Behind the hood of a search drone sits a forward radar. This part closes the hood off from the electronics bay, so that heat from the hood's front, at 100 °C, doesn't reach the boards.

Heights are from the hull's rim, widths are centred, depth runs rearward from the part's front stop.

- Inside the hood: 95 mm wide at the rim, 90 mm at height 13. The roof, at 28.3, is level over the middle 58 mm.
- Below the rim, the ends of the side linings leave 88 mm.
- A camera and its bracket end 3.6 mm below the rim; the part closes down to them.
- Two radar posts, 6 mm in diameter, pass through at ±4.4 mm, height 16.
- Two arm sockets end in the hood in domes of 10 mm radius, centred at ±18.5 mm, height 22.6; they reach back to depth 1.2.
- The radar's chip begins at depth 5.2 and looks forward through the part.
- 50 pieces a year.

Felt is the natural choice: it insulates, and radar passes through it. The part is a flat bulkhead, so it is simply cut from sheet.

The chip leaves 5.2 mm of depth, and the felt takes 5 mm of it. The two arm sockets dent its front by 1.2 mm, above the chip and to its sides; the felt gives way there, and needs no cutouts.

The outline steps with its surroundings. It is 88 mm wide below the rim, between the side linings, then 94 mm at the rim, and narrows to 80 mm at the roof. The upper corners are rounded to 14 mm, which leaves 58 mm of straight edge against the level part of the roof. Square corners would strike the hood's shoulders and buckle the sheet.

The lower edge lies 3.4 mm below the rim, 0.2 mm above the camera, so the camera can be pushed in under it.

One slot, 6.4 mm wide, takes both radar posts. Two holes would leave only 2.4 mm of felt between them.

The model, in CadQuery:

```python
"""Hood shield. A bulkhead across the hood, above the stereo camera and in front of the radar; it lies flat, with its front face up.
Heights run along y from the hull's underside, with the rim at y = 52."""

import cadquery as cq

TUB_H = 52
WALL = 2.2
CROWN = [(51, 52.2, 61.3, 76), (56, 51.4, 61.2, 75.6), (61, 50.5, 60.5, 74.6), (66, 49.4, 59.3, 73), (70.5, 48, 57.7, 71),
         (74.5, 46.3, 56, 68.5), (78, 43.6, 54, 65), (80.6, 40.3, 51.5, 61), (82, 36.7, 48.6, 57), (82.5, 33, 45.5, 53)]
RADAR_HOLES = [(-4.4, 68), (4.4, 68)]
RADAR_POST_D = 6
PANEL_H = 24.8
PANEL_Z = 36
BLANKET = 5
SHIELD_PLAY = 0.2
BULKHEAD_X, BULKHEAD_FOOT, BULKHEAD_HEAD, BULKHEAD_R = 44, 47, 40, 14  # half widths below the rim, at the rim and at the roof; radius of the upper corners
ROOF_Z = CROWN[-1][0]
PANEL_TOP = PANEL_Z + PANEL_H / 2

low, top = PANEL_TOP + SHIELD_PLAY, ROOF_Z - WALL
flank = [(BULKHEAD_X, low), (BULKHEAD_X, TUB_H), (BULKHEAD_FOOT, TUB_H), (BULKHEAD_HEAD, top)]
slot_d = RADAR_POST_D + 2 * SHIELD_PLAY
shield = (
    cq.Workplane("XY")
    .polyline(flank + [(-x, z) for x, z in reversed(flank)])
    .close()
    .extrude(BLANKET)
    .edges("|Z")
    .edges(">Y")
    .fillet(BULKHEAD_R)
)
slot = (
    cq.Workplane("XY")
    .center(0, RADAR_HOLES[1][1])
    .slot2D(2 * RADAR_HOLES[1][0] + slot_d, slot_d)
    .extrude(BLANKET)
)

result = shield.cut(slot)
```
